Four windows on a machine have 5 mm acrylic panes, all 1,074 mm wide, each held along its upper and lower edge by a row of four M4 studs at 330 pitch. The studs pass through 7 mm holes in the pane and stand 5.5 out of it; the nuts are 7 across flats and 3.2 high. Something has to spread the nuts' pressure along the edge without showing in the window. The stud line is 11 from the window's edge and 10 from the pane's. That makes 240 pieces a year, indoors.

A 7 mm nut over a 7 mm hole would bear on almost nothing but its corners, so a strip goes between. It is 1.5 mm DC01, laser-cut and powder coated.

The strip is 12 mm wide, centred on the studs. It ends 4 mm short of the pane's edge and 5 mm short of the window. A 20 mm strip, flush with the pane's edge, would end 1 mm short of the window and couldn't be seen from straight in front. At a slant, though, one sees through the 5 mm acrylic up to 4.5 mm behind the window's edge (5 x tan 42°), and up to 3.5 mm of that strip would show. The 12 mm strip is hidden up to about 50° from straight in front, where one sees 3.0 mm behind the window's edge through the acrylic and 1.8 mm more in the air beside the strip (1.5 x tan 50°). At a flatter slant its 1.5 mm edge still shows, as would that of any strip wide enough to cover the 7 mm holes. The nuts, which begin about 7 mm behind the window's edge and reach 4.7 mm off the pane, come into sight past the strip from about 45°. It runs the pane's full 1,074 mm.

At 1.5 thick it leaves 4 mm of stud for a 3.2 nut; a 3 mm strip would leave only 2.5.

The four holes are 4.5 mm, so the strip itself is held closely by the studs, while the pane can still creep in its larger holes. The corners are rounded to 3 mm. As all panes are equally wide, one strip serves every window.

The part in OpenSCAD (millimetres):

```openscad
// Pane retainer.
// It ends 5 short of the window, as one sees up to 4.5 behind the window's edge through the pane.

$fn = 96;

SHEET = 1.5;
WINDOW_W = 1030;
PANE_LAP = 22;
STUD_PITCH = 330;
STUD_COUNT = 4;
STUD_HOLE_D = 4.5;
RETAINER_H = 12;
CORNER_R = 3;

function row(count, pitch, middle = 0) =
    [for (k = [0 : count - 1]) middle + (k - (count - 1) / 2) * pitch];

module rounded_rectangle(size, radius) {
    offset(r = radius)
        square([size[0] - 2 * radius, size[1] - 2 * radius], center = true);
}

module pane_retainer() {
    translate([0, SHEET, 0])
        rotate([90, 0, 0])
            linear_extrude(height = SHEET)
                difference() {
                    rounded_rectangle([WINDOW_W + 2 * PANE_LAP, RETAINER_H], CORNER_R);
                    for (x = row(STUD_COUNT, STUD_PITCH))
                        translate([x, 0])
                            circle(d = STUD_HOLE_D);
                }
}

pane_retainer();
```
